The grip is what the user of these pruning shears holds: soft, safe in wet gloves, and not to be pulled off.

Datum: the pivot, x negative toward the handle's end, y outward from the tool's centre line. A plastic sleeve covers the steel tang as far as x = -116. It is 8.2 mm wide and 13.2 mm deep, centred on y = 14.2 at x = -56 and y = 19.7 at x = -116. Bare steel, 6 by 11 mm, carries on, bends inward by 25° from x = -122 and ends near x = -138, at about y = 16. Leave the sleeve's first 8 mm, from x = -48 to -56, uncovered.

An identical grip faces this one across y = 0. The handles close 2° beyond the latched position given here, and 12 mm must remain between the grips. Latched, the pair must fit a 60 mm wide holster. The hand presses with 300 N around x = -100. We need 200,000 a year.

PVC moulded straight over the sleeved tang grips the bent steel end, which a slid-on tube could not do closely. The grip closes about 4.5 mm beyond the steel, so no metal reaches the palm.

The section grows from 10.4 by 15.6 mm at the mouth to 12.5 by 16.4 mm at x = -118, which gives the hand a swelling to pull against. Corner radii of 45% of the width keep it round. Over the sleeve's flat faces the wall is 1.2 mm at the mouth and 1.6 mm at the far end.

The outermost point is y = 26.3, so the pair measures 52.6 mm in the holster. The innermost point near the end is y = 10.2. That leaves 20.4 mm latched, and about 15.6 mm after the last 2°.

The outside is symmetrical about the mould's parting and has 2° of draft. One mould therefore serves both handles, with the piece turned over.

CAD program (CadQuery, mm):

```python
"""Grip."""

from math import cos, radians, tan
import cadquery as cq

DRAFT, EDGE_R = 7, 1.5
HALF = 5.5  # half the depth of a handle
BOW_INSIDE = [(-19.6, 11.5, 10), (-26.5, 19.8, 6.5), (-40.2, 9.8, 16)]
TANG_OUTLINE = [(-124.6, 17.5, 11), (-137, 13.1, 2.9), (-139, 18.7, 2.9), (-125.4, 23.5, 17)]
BOW_OUTSIDE = [(-44.3, 16.2, 9), (-23.9, 31, 14.5)]
TANG = [(*BOW_INSIDE[-1][:2], 2), *TANG_OUTLINE, (*BOW_OUTSIDE[0][:2], 2)]
SLEEVE_X, SLEEVE_WALL, LIP_R = -48, 1.1, 0.6
SLEEVE_END = -116  # the mould holds the tang by its bare tail, which the grip then covers
GRIP_MOUTH = (-56, 9, 19.4, 15.6)  # x, inner y, outer y, depth
GRIP_END = [(-118, 13.6, 26.1, 16.4), (-121.5, 13.8, 26.3, 16.4), (-125, 13.8, 26.2, 16.4), (-128, 12.9, 25.9, 16.4), (-131, 11.4, 25.3, 16.4), (-134, 10.3, 24.4, 16.3),
            (-136.5, 10.2, 23.2, 15.3), (-138.7, 11.1, 21.6, 13), (-140.4, 12.5, 20.1, 9.8), (-141.8, 14.1, 18.6, 6.2), (-142.8, 15.6, 17.1, 2)]
GRIP_DRAFT, GRIP_ROUND = 2, 0.45  # corner radius as a share of the width


def slope(angle):
    return tan(radians(angle))


def outline(corners, grow, z):
    """A wire at height z through clockwise corners (x, y, radius), moved outward by grow."""

    def outward(direction):
        return cq.Vector(-direction.y, direction.x) * grow

    points = [cq.Vector(x, y) for x, y, _ in corners]
    arcs = []
    for i, (_, _, r) in enumerate(corners):
        at = points[i]
        a = (at - points[i - 1]).normalized()
        b = (points[(i + 1) % len(points)] - at).normalized()
        half_turn = a.getAngle(b) / 2
        start = at - a * (r * tan(half_turn)) + outward(a)
        middle = at + (b - a).normalized() * (r / cos(half_turn) - r) + outward((a + b).normalized())
        end = at + b * (r * tan(half_turn)) + outward(b)
        arcs.append([(p.x, p.y) for p in (start, middle, end)])

    plan = cq.Workplane("XY", origin=(0, 0, z)).moveTo(*arcs[-1][2])
    for start, middle, end in arcs:
        plan = plan.lineTo(*start).threePointArc(middle, end)
    return plan.close().val()


def drafted(grow, half, radius, x_end):
    """The tang from x_end to SLEEVE_X, drafted both ways from the parting at z = 0, with round edges."""
    blank = cq.Solid.makeLoft(
        [outline(TANG, grow, 0), outline(TANG, grow - half * slope(DRAFT), half)], True
    )
    room = (
        cq.Workplane("XY")
        .box(SLEEVE_X - x_end, 60, 40, centered=(False, True, True))
        .translate((x_end, 15, 0))
    )
    return (
        cq.Workplane(obj=blank)
        .intersect(room)
        .faces(">Z").edges("not |Y").fillet(radius)
        .mirror("XY", union=True)
    )


def grip_section(x, inner, outer, depth):
    """Half a section of the grip, with its two outer corners rounded."""
    height = depth / 2
    lean = height * slope(GRIP_DRAFT)
    section = cq.Wire.makePolygon(
        [
            cq.Vector(x, inner, 0),
            cq.Vector(x, outer, 0),
            cq.Vector(x, outer - lean, height),
            cq.Vector(x, inner + lean, height),
        ],
        close=True,
    )
    corners = cq.Workplane(obj=section).vertices(">Z").vals()
    return section.fillet2D(GRIP_ROUND * (outer - inner), corners)


def grip_half():
    """The outside of the grip on one side of its parting."""
    straight = [[a + (b - a) * k / 15 for a, b in zip(GRIP_MOUTH, GRIP_END[0])] for k in range(15)]
    body = cq.Solid.makeLoft([grip_section(*s) for s in straight + GRIP_END])
    return cq.Workplane(obj=body).faces(">X").edges("not <Z").fillet(LIP_R)


# The tang with its first layer, then its bare tail
sleeve = drafted(SLEEVE_WALL, HALF + SLEEVE_WALL, EDGE_R + SLEEVE_WALL, SLEEVE_END)
tang = drafted(0, HALF, EDGE_R, GRIP_END[-1][0])

result = grip_half().mirror("XY", union=True).cut(sleeve).cut(tang)
```
